Background: a folding propeller has two blades held between two flat plates. This spacer sits between the plates on the rotor's axis and sets the gap in which the blades swing.

Requirements:
- Centre on the motor's 6 mm pilot.
- Pass four M3 screws on a 23 mm circle, which clamp plates and spacer to the motor.
- The gap must hold a blade root 5 mm thick, two 0.5 mm washers, and two disc springs pressed to 0.6 mm each.
- The blades pivot 24 mm from the axis. Their roots are 18 mm wide and rounded about the pivot.
- Each blade must fold back by at least 88 degrees, and should meet a stop soon after.
- 200 a year.

The stack fixes the length: 5 + 2 x 0.5 + 2 x 0.6 = 7.2 mm. The screws clamp on this spacer, so the springs alone set how stiffly the blades turn.

The outside diameter is the real choice. The rounded roots come to 24 - 9 = 15 mm from the axis, and the screw holes reach out to 11.5 + 1.7 = 13.2 mm. A radius of 14.5 mm leaves 0.5 mm to the blades and 1.3 mm of metal outside the holes. It also makes the stop: a blade's shank meets the hub at 180 - asin(23.5 / 24) = 102 degrees, past the 88 that folding needs.

It is a plain turned ring of 6061 with a bore reamed 0.03 mm over the pilot. The four 3.4 mm holes are drilled in a jig.

CAD program (build123d, mm):

```python
"""Propeller hub."""

import math
from build123d import *

FOOT = (Align.CENTER, Align.CENTER, Align.MIN)
UP = (0, 0, 1)
CLEAR = {2: 2.4, 2.5: 2.9, 3: 3.4, 4: 4.5}  # ISO 273 medium
PIN_SLIP = 0.03


def ring(r, count, start=0):
    return [(r * math.cos(a), r * math.sin(a)) for a in (math.radians(start + 360 * k / count) for k in range(count))]


MOTOR_PILOT_D = 6
PROP_HUB_D = 29
PROP_SCREWS = ring(11.5, 4, 45)  # four M3 on a 23 circle
BLADE_WASHER = (14, 6.2, 0.5)
BLADE_ROOT_T = 5
BLADE_SPRING_H = 0.6
PROP_HUB_T = BLADE_ROOT_T + 2 * BLADE_WASHER[2] + 2 * BLADE_SPRING_H


def hole(at, along, d, depth):
    with Locations(Plane(at, z_dir=along)):
        Cylinder(d / 2, depth, align=FOOT, mode=Mode.SUBTRACT)


PROP_HUB_BORE = MOTOR_PILOT_D + PIN_SLIP

with BuildPart() as hub:
    Cylinder(PROP_HUB_D / 2, PROP_HUB_T, align=FOOT)
    hole((0, 0, 0), UP, PROP_HUB_BORE, PROP_HUB_T)
    for x, y in PROP_SCREWS:
        hole((x, y, 0), UP, CLEAR[3], PROP_HUB_T)

result = hub.part
```
